An upright shaft joins the steering wheel of a cleaning machine to the chain that turns its front wheel. A hollow-shaft gearmotor on it steers during driverless runs.

Heights are from the lower bearing's seat:
- Two flange bearings, bore 20 mm, sit at 0 and 135 mm; the lower collar starts at 1 mm.
- The chain runs at 79.5 mm on a pinion of 22.9 mm pitch radius and pulls fore and aft.
- Pinion, motor sleeve and universal joint have 20 mm bores and 6 mm cross holes, at 65.5, 271 and 336 mm. The joint's socket spans 326 to 346 mm. Pinion and joint are pinned fore and aft.
- The sleeve is 32 mm thick. The motor's can stands 20 mm ahead of the shaft's axis; the tower's sides are 102 mm to left and right.
- Pins are pressed in against an anvil.
- Peak torque: 24 Nm.
- 300 a year.

Every bore on this shaft is 20 mm, so one plain diameter serves from end to end. Ground C45 bar needs no turning: it is sawn to 345 mm, cross drilled, reamed and zinc plated. The bar is ordered ground to f7, 0.020 to 0.041 mm under size: 8 µm of zinc adds 0.016 mm to the diameter, and the shaft must still slide through every bore.

Three 6 mm holes take the pins, 64.5, 270 and 335 mm from the lower end. The first and last run fore and aft, to match the pinion and the joint. The middle one runs across. Fore and aft, the motor's can leaves only 4 mm beside the sleeve, too little for an anvil, but there are 86 mm on either side.

At 24 Nm each pin carries 24,000 / 20 = 1.2 kN on two planes, or 42 MPa. The chain then pulls 24,000 / 22.9 = 1.05 kN. This bends the shaft by about 28 Nm at the pinion's hole, where the section modulus falls to some 385 mm³. That makes 74 MPa, low for C45.

The part in build123d (millimetres):

```python
"""Pinion shaft. z is the height above the ground, with the lower bearing's seat at z = 305; x runs fore and aft."""

from build123d import *

X, Y, Z = Vector(1, 0, 0), Vector(0, 1, 0), Vector(0, 0, 1)
CUT = Mode.SUBTRACT
CHASSIS_TOP = 300
COLUMN_FOOT, COLUMN_D = (215, 0, 672), 20  # the universal joint's centre
FOOT_T = 5
SHELF_Z = (440, 510)
CHAIN_Z = 384.5
JOINT_HALF = 41
JOINT_PIN = 31
CROSS_PIN = 6
SLEEVE_PIN = 66
SLEEVE_PIN_AXIS = "y"  # across the tower, so that the press's anvil gets behind the sleeve, beside the motor
PINION_PINS = [(CHAIN_Z - 14, "x"), (SHELF_Z[1] + SLEEVE_PIN, SLEEVE_PIN_AXIS), (COLUMN_FOOT[2] - JOINT_PIN, "x")]  # height, axis


def sketch_plane(axis, level):
    """Sketches across x are drawn in (y, z), across y in (x, z), across z or on a plane in (x, y)."""
    if isinstance(axis, str):
        return {"x": (Plane.YZ.offset(level), X), "y": (Plane.XZ.offset(-level), Y), "z": (Plane.XY.offset(level), Z)}[axis]
    plane = axis if isinstance(axis, Plane) else Plane(axis)
    return plane.offset(level), plane.z_dir


def rounds(axis, centres, d, start, end, mode=Mode.ADD):
    """Sketches circles and extrudes them along an axis from start to end."""
    plane, way = sketch_plane(axis, start)
    with BuildSketch(plane) as sketch:
        with Locations(*centres):
            Circle(d / 2)
    extrude(sketch.sketch, amount=end - start, dir=way, mode=mode)


def holes(axis, centres, d, start, end):
    rounds(axis, centres, d, start, end, CUT)


def rod(d, start, end, axis="z", mode=Mode.ADD):
    rounds(axis, [(0, 0)], d, start, end, mode)


low = CHASSIS_TOP + FOOT_T + 1
high = COLUMN_FOOT[2] - JOINT_HALF + 20
pins = PINION_PINS

with BuildPart() as part:
    rod(COLUMN_D, low, high)
    for z, axis in pins:
        holes(axis, [(0, z)], CROSS_PIN, -COLUMN_D, COLUMN_D)

result = part.part
```
